This part joins an exoskeleton's shank to its foot, letting the ankle flex and the foot swivel. The datum is the flexion axis, at the middle of the shank bar's thickness. The bar's round end has a 10 mm radius and is 9.8 mm thick; with its flanged bushes it fills an 8 × 12 mm shoulder screw with an M6 thread, 11 mm long. It must be stopped at 35 degrees each way.

Below, an 8 mm steel stem stands upright, 3 mm inboard of the datum, from 44 to 17 mm under the axis. It runs in two bushes of 10 mm outside diameter, the lower with a 1 mm flange. A screw in the stem's inner side, 29 mm under the axis, has a head 7 mm across that spans 3 to 7 mm from the stem's axis; it should retain the stem and stop it at 40 degrees each way. A seated wearer puts up to 380 N fore and aft on the flexion axis. One hundred are made yearly.

Two axes at right angles, two sets of stops and a retainer can all be cut into one milled block of 6061, which saves separate stop pins.

The body is 16 mm thick, which leaves 3 mm of wall on either side of the 10 mm bush bore. The bore is 26 mm deep, so the two bushes sit as far apart as the stem allows, which keeps the 380 N thrust's forces on them low.

The bar's end lies in a round pocket that opens upward into a vee. The vee's flanks lean 35 degrees and are tangent to the 10 mm radius, so the bar's straight edges land flat on them. Behind the pocket a boss of 18 mm diameter gives the shoulder screw 12 mm of thread depth.

A slot in the inner face, 7.4 mm high, takes the stem screw's head and keeps the stem from dropping out. Behind a wider mouth, its ends lie 7.1 mm either side of the middle, where the head's corner arrives at 40 degrees.

The bore is reamed before the slot breaks into it, so the reamer runs true.

The part in build123d (millimetres):

```python
"""Ankle block. Origin on the ankle axis. The flanks of the vee are its stops. A screw's head in the slot keeps the stem in, and stops the swivel."""

import math
from build123d import *

ROLL_Z = -3
ANKLE_SWING = 35
SWIVEL_SWING = 40
PLAY = 0.1  # on each side of what slides
LEAD = 0.3  # lead-in of a seat
PITCH = {2: 0.4, 3: 0.5, 4: 0.7, 5: 0.8, 6: 1, 8: 1.25}
PADDLE_R = 10
SHOULDER = 12
PIVOT_PIN = 8
LUG_R = 8
LUG_OUT = 15
ANKLE_R = 18
ANKLE_FACE = ROLL_Z + LUG_R
ANKLE_END = -43
STEM_BORE = 26
SWIVEL_SCREW_Y = -29
SWIVEL_FLAT = 3


def turned(point, degrees, about=(0, 0)):
    """A point turned about the origin, then shifted to about."""
    c, s = math.cos(math.radians(degrees)), math.sin(math.radians(degrees))
    return (about[0] + point[0] * c - point[1] * s, about[1] + point[0] * s + point[1] * c, *point[2:])


def corner(before, at, after):
    """Start, middle and end of the arc that rounds the corner at (x, y, radius), and the angle that it turns by."""
    p, radius = Vector(at[:2]), at[2] if len(at) > 2 else 0
    a, b = (Vector(before[:2]) - p).normalized(), (Vector(after[:2]) - p).normalized()
    half = math.radians(a.get_angle(b)) / 2
    turn = math.copysign(180 - a.get_angle(b), b.cross(a).Z)
    return p + a * radius / math.tan(half), p + (a + b).normalized() * radius * (1 / math.sin(half) - 1), p + b * radius / math.tan(half), turn


def closed(arcs):
    """The face inside a ring of arcs (start, middle, end) and the lines between them."""
    edges = []
    for (start, middle, end), following in zip(arcs, arcs[1:] + arcs[:1]):
        if (end - start).length > 1e-6:
            edges.append(Edge.make_three_point_arc(start, middle, end))
        if (following[0] - end).length > 1e-6:
            edges.append(Edge.make_line(end, following[0]))
    face = Face(Wire(edges))
    return face if face.normal_at().Z > 0 else -face


def outline(*corners):
    """A polygon through corners (x, y) or (x, y, radius)."""
    return closed([corner(corners[k - 1], c, corners[(k + 1) % len(corners)])[:3] for k, c in enumerate(corners)])


def pad(x0, x1, y0, y1, radius=0):
    return outline((x0, y0, radius), (x1, y0, radius), (x1, y1, radius), (x0, y1, radius))


def disc(at, radius):
    return Face(Wire.make_circle(radius, Plane(origin=(*at, 0))))


def slab(face, z0, z1, mode=Mode.ADD, plane=Plane.XY):
    extrude(plane.offset(z0).location * face, amount=z1 - z0, dir=plane.z_dir, mode=mode)


def cut(face, z0, z1, plane=Plane.XY):
    slab(face, z0, z1, Mode.SUBTRACT, plane)


def spun(*profile):
    """A solid of revolution about Z through (radius, z)."""
    return Solid.revolve(Plane.XZ.location * outline(*profile), 360, Axis.Z)


def over(z, points):
    return [Pos(*p[:2], z) for p in points]


def facing(origin, way):
    return Plane(origin, z_dir=way).location


def holes(places, d, depth, lead=0, far_lead=0, recess=None, blind_thread=False, blind_ream=False):
    """Holes into the faces at places: with lead-ins, a counterbore (d, depth), or the drill's depth below a thread or a reamed seat."""
    r = d / 2
    mouth = [(recess[0] / 2, 0), (recess[0] / 2, -recess[1]), (r, -recess[1])] if recess else [(r + lead, 0), (r, -lead)] if lead else [(r, 0)]
    foot = [(r, far_lead - depth), (r + far_lead, -depth)] if far_lead else [(r, -depth)]
    if blind_thread:
        foot += [(r - PITCH[d] / 2, -depth), (r - PITCH[d] / 2, -depth - 3 * PITCH[d])]
    if blind_ream:
        foot += [(pilot(d) / 2, -depth), (pilot(d) / 2, -depth - 1)]
    with Locations(*places):
        add(spun((0, 0), *mouth, *foot, (0, foot[-1][1])), mode=Mode.SUBTRACT)


def pilot(d):
    """The drill that goes before a reamer."""
    return round((d - (0.2 if d < 9 else 0.3)) * 20) / 20


CAP_HEADS = {2: (3.8, 2, 1.5), 3: (5.5, 3, 2.5), 4: (7, 4, 3)}

inner, seat = ROLL_Z - LUG_R, -SHOULDER / 2
apex = (0, -PADDLE_R / math.sin(math.radians(ANKLE_SWING)))
head, height, _ = CAP_HEADS[4]
reach = turned((SWIVEL_FLAT + height, head / 2), SWIVEL_SWING)[1] - PLAY
with BuildPart() as block:
    slab(outline((-ANKLE_R, ANKLE_R, ANKLE_R - 0.5), (-ANKLE_R, -15, 40), (-LUG_OUT, ANKLE_END, 3), (LUG_OUT, ANKLE_END, 3), (ANKLE_R, -15, 40),
                 (ANKLE_R, ANKLE_R, ANKLE_R - 0.5)), inner, ANKLE_FACE)
    slab(disc((0, 0), 9), seat - 12, inner)
    cut(outline((*apex, PADDLE_R - 1), turned((0, 60), -ANKLE_SWING, apex), turned((0, 60), ANKLE_SWING, apex)) & pad(-50, 50, -8, 50), seat, ANKLE_FACE)
    cut(disc((0, 0), PADDLE_R + 0.5), seat, ANKLE_FACE)
    for half, floor in ((reach, ROLL_Z), (reach + 2, inner + 3)):
        cut(Pos(0, SWIVEL_SCREW_Y) * pad(-half, half, -head / 2 - 0.2, head / 2 + 0.2, 2.2), inner, floor)
    holes(over(seat, [(0, 0)]), 6, 12)
    holes([facing((0, ANKLE_END, ROLL_Z), (0, -1, 0))], PIVOT_PIN + 2, STEM_BORE, LEAD, blind_ream=True)

result = block.part
```
